This ring joins the thin drum of a small satellite to the rim of its equipment shelf. Heights count from the rim's top face and angles from the satellite's X axis. The drum is rolled sheet, 584.2 mm outside with a 1.52 mm wall, and stands on the same face; its 36 M4 button screws, 6 mm long, sit 17.6 mm up, every 10 degrees from 7. The rim has a 3 mm high register of 535.8 mm diameter and eight M4 holes on a 273 mm radius, every 45 degrees from 28. On that radius, at -10 and 170 degrees, two firing sockets need 6 mm holes. A sensor's flange inside the drum starts 25.6 mm up. The upper body, taken as 15 kg, pulls or pushes with 3 kN at launch, and we need three rings a year.

The ring has to hold a limp, slightly uneven drum round and tie it down, so I make it an angle section. It is routed from 6061 plate, which comes out rounder than a rolled and welded angle and needs no tooling for three pieces.

The upright wall is 580.76 mm outside. That leaves 0.2 mm all round inside the drum, which adhesive fills and which takes up the error of girth. The wall is 4.76 mm thick, so a 6 mm screw gets about 4.3 mm of thread after sheet and glue. It is 24 mm high, just under the sensor's flange, and a 1.5 mm chamfer on its top edge leads the drum on.

The foot is 4 mm thick and reaches in to 536 mm diameter, where it centres on the register. Its eight clearance holes share the 3 kN at about 375 N each. The two 6 mm socket holes pass through the same foot.

The part in CadQuery (millimetres):

```python
"""Lower flange."""

import cadquery as cq

CLEAR = {2: 2.4, 3: 3.4, 4: 4.5, 5: 5.5, 6: 6.6, 8: 9}
DRUM_R = 292.1
SKIN = 1.52
DRUM_SCREWS = 36
DRUM_SCREW_AZ = 7
LOW_ROW = 46
GIRTH_GAP = 0.2
RING_LEAD_IN = 1.5
FLANGE_R, FLANGE_WALL, FLANGE_H, FOOT_R, FOOT_T = DRUM_R - SKIN - GIRTH_GAP, 4.76, 24, 268, 4
STEP = 25.4
RIM_T = 3
RIM_TOP = STEP + RIM_T
FOOT_SCREW_R, FOOT_SCREW_AZ = 273, 28
YOYO_AZ = -10
LEAD_HOLE = 6

wall = FLANGE_R - FLANGE_WALL
flange = (
    cq.Workplane("XZ")
    .polyline([
        (FOOT_R, 0),
        (FLANGE_R, 0),
        (FLANGE_R, FLANGE_H - RING_LEAD_IN),
        (FLANGE_R - RING_LEAD_IN, FLANGE_H),
        (wall, FLANGE_H),
        (wall, FOOT_T),
        (FOOT_R, FOOT_T),
    ])
    .close()
    .revolve(360, (0, 0, 0), (0, 1, 0))
)

foot_holes = (
    cq.Workplane("XY")
    .polarArray(FOOT_SCREW_R, FOOT_SCREW_AZ, 360, 8)
    .circle(CLEAR[4] / 2)
    .extrude(FOOT_T)
)
lead_holes = (
    cq.Workplane("XY")
    .polarArray(FOOT_SCREW_R, YOYO_AZ, 360, 2)
    .circle(LEAD_HOLE / 2)
    .extrude(FOOT_T)
)

tap = cq.Solid.makeCylinder(4 / 2, 8, cq.Vector(0, 0, 0), cq.Vector(-1, 0, 0))  # M4
drum_holes = (
    cq.Workplane("XY", origin=(0, 0, LOW_ROW - RIM_TOP))
    .polarArray(DRUM_R, DRUM_SCREW_AZ, 360, DRUM_SCREWS)
    .eachpoint(lambda loc: tap.moved(loc))
)

result = flange.cut(foot_holes).cut(lead_holes).cut(drum_holes)
```
